This sliding part drives the nine locking balls of a robot tool changer outward and keeps them there. Heights are from the coupling face, with the part at the upper, locked end of its 20 mm stroke.

- It runs in a hub bore of 64.5 mm and, lower down, in a 30 mm bush between heights -14 and -25.
- An air piston meets it at height -25, with a 20 mm pilot bore and an M10 screw from below. It pushes with 12.5 kN.
- The balls are 18 mm, at height 16, 40 degrees apart from 30 degrees. They must go from a radius of 35.5 mm out to 40.8.
- The balls must pull the tool in over the last millimetre, then clamp. The clamp must hold without air at a friction of 0.1, and must have an upper limit.
- Normal clamping is reached 3 mm before the end of the stroke.
- A 4.5 mm cover disc is screwed on top with six M4 on a 44 mm circle; all must stay below height 45.
- Greased; 300 a year.

Each ball is pressed with 12.5 / (sin 3 + 0.1 cos 3) / 9 = 9.1 kN, so the surface must be hard and the stem tough. That means 16MnCr5, turned, with milled tracks, case-hardened on the head only and then ground.

A plain cone would curve away from the balls. I give each ball a hollow track of about 10 mm radius, close to the ball's 9, which spreads the contact. The ribs between the tracks also stop the cam from turning.

From the top, a track has a 55 degree entry that throws the ball out quickly and a 25 degree ramp that draws the tool in. A land sloping back at 10 degrees catches the ball if air fails. Then comes the 3 degree clamping taper, below the 5.7 degree friction angle, so it can't slip back. A 12 degree cone at its foot limits the clamp.

The 30 mm stem ends in a 20 mm pilot with a seal groove and an M10 thread.

CAD program (CadQuery, mm):

```python
"""Cam."""

import math
import cadquery as cq

UP = (0, 0, 1)
DOWN = (0, 0, -1)
COARSE = {3: 0.5, 4: 0.7, 5: 0.8, 6: 1, 8: 1.25, 10: 1.5}
POINT = 0.3  # a twist drill's point, in diameters


def polar(radius, angle, z=0):
    return radius * math.cos(math.radians(angle)), radius * math.sin(math.radians(angle)), z


def ring(radius, count, first=0, z=0):
    return [polar(radius, first + 360 * k / count, z) for k in range(count)]


def level(points, z):
    return [(p[0], p[1], z) for p in points]


def tan(angle):
    return math.tan(math.radians(angle))


stroke = 20
ball_d, ball_count, ball_first = 18, 9, 30
ball_r, ball_z, ball_travel = 40.8, 16, 5.3
hub_bore = 64.5
cap_z = 39.5
cap_screw_r = 22
cap_first = 38
lock_angle = 3
bulkhead_z = -25
stem_d = 30
stem_pilot = 20
stem_pilot_long = 6
stem_r = stem_d / 2 - 0.06
cap_screws = ring(cap_screw_r, 6, cap_first)
cam_r, cam_foot, cam_nose_r = hub_bore / 2 - 0.15, 7, ball_r - ball_travel - ball_d / 2 - 0.1
track_axis_r = 41.5  # each track is round about an axis beside the cam
taper_z, taper_lead, notch_z, ridge_r, ridge_wide, ramp_r = (ball_z, 21), 0.5, 24, 31.1, 0.2, 30.5
stop_angle, lead_angle, notch_angle, land_angle, ramp_angle, entry_angle = 12, 8, 15, 10, 25, 55
taper_r = ball_r - ball_d / 2 / math.cos(math.radians(stop_angle))


def lock_cone(z):
    """Radius of the cam's locking taper."""
    return taper_r - (z - ball_z) * tan(lock_angle)


cam_land = ball_z - (hub_bore / 2 - taper_r) / tan(stop_angle)
lead_r, lead_z = lock_cone(taper_z[1]) - taper_lead * tan(lead_angle), taper_z[1] + taper_lead
notch_r = lead_r - (notch_z - lead_z) * tan(notch_angle)
ridge_z = notch_z + (ridge_r - notch_r) / tan(land_angle)
ramp_z = ridge_z + ridge_wide + (ridge_r - ramp_r) / tan(ramp_angle)
cam_track = [(hub_bore / 2, cam_land), *[(lock_cone(z), z) for z in taper_z], (lead_r, lead_z), (notch_r, notch_z), (ridge_r, ridge_z), (ridge_r, ridge_z + ridge_wide),
             (ramp_r, ramp_z), (cam_nose_r, ramp_z + (ramp_r - cam_nose_r) / tan(entry_angle)), (cam_nose_r, cap_z)]
track_profile, track_axes = [(track_axis_r - r, z) for r, z in cam_track], ring(track_axis_r, ball_count, ball_first)
stem_end, stem_seal_z = bulkhead_z - stem_pilot_long + 0.5, bulkhead_z - 2.8
cam_profile = [
    (0, cap_z), (cam_r, cap_z, cap_z - ball_z - stroke), (cam_r, cam_foot, 1), (stem_r, cam_foot, 1.5),
    (stem_r, bulkhead_z, 1), (stem_pilot / 2 - 0.05, bulkhead_z, 0.7), (stem_pilot / 2 - 0.05, stem_seal_z + 1), (8.8, stem_seal_z + 1),
    (8.8, stem_seal_z - 1), (stem_pilot / 2 - 0.05, stem_seal_z - 1), (stem_pilot / 2 - 0.05, stem_end, 0.5), (0, stem_end)]
cam_stem_tap, cam_cap_taps = ("tap", 10, 17, [(0, 0, stem_end)], UP), ("tap", 4, 7, level(cap_screws, cap_z), DOWN)
cam_spanner_holes = ("drill", 6, 8, ring(12, 2, cap_first, cap_z), DOWN)  # a face spanner holds the cam against the piston's screw


def tap_drill(d, depth):
    """Diameter and depth of the hole under a tap."""
    return round(d - COARSE[d], 1), depth + 2.5 * COARSE[d]


def chamfered(profile):
    """A turned outline with each (radius, z, chamfer) corner cut off."""
    points = []
    for k, (r, z, *size) in enumerate(profile):
        for other in (profile[k - 1], profile[(k + 1) % len(profile)]) if size else ():
            part = size[0] / math.dist((r, z), other[:2])
            points.append((r + (other[0] - r) * part, z + (other[1] - z) * part))
        if not size:
            points.append((r, z))
    return points


def turned(profile):
    return cq.Workplane("XZ").polyline(chamfered(profile)).close().revolve(360, (0, 0, 0), (0, 1, 0))


def bore(body, *rows):
    for kind, d, deep, at, along in rows:
        r = d / 2
        if kind == "tap":
            core, drilled = tap_drill(d, deep)
            wall = [(r, 0), (r, deep), (core / 2, deep), (core / 2, drilled), (0, drilled + POINT * core)]
        else:
            wall = [(r, 0), (r, deep), (0, deep + POINT * d)]
        cutter = turned([(x, z * along[2]) for x, z in [(0, 0), *wall]])
        for spot in at:
            body = body.cut(cutter.translate(spot))
    return body


track = turned([(0, cam_land), *track_profile, (0, cap_z)])
cam = turned(cam_profile)
for axis in track_axes:
    cam = cam.cut(track.translate(axis))
cam = bore(cam, cam_stem_tap, cam_cap_taps, cam_spanner_holes)

result = cam
```
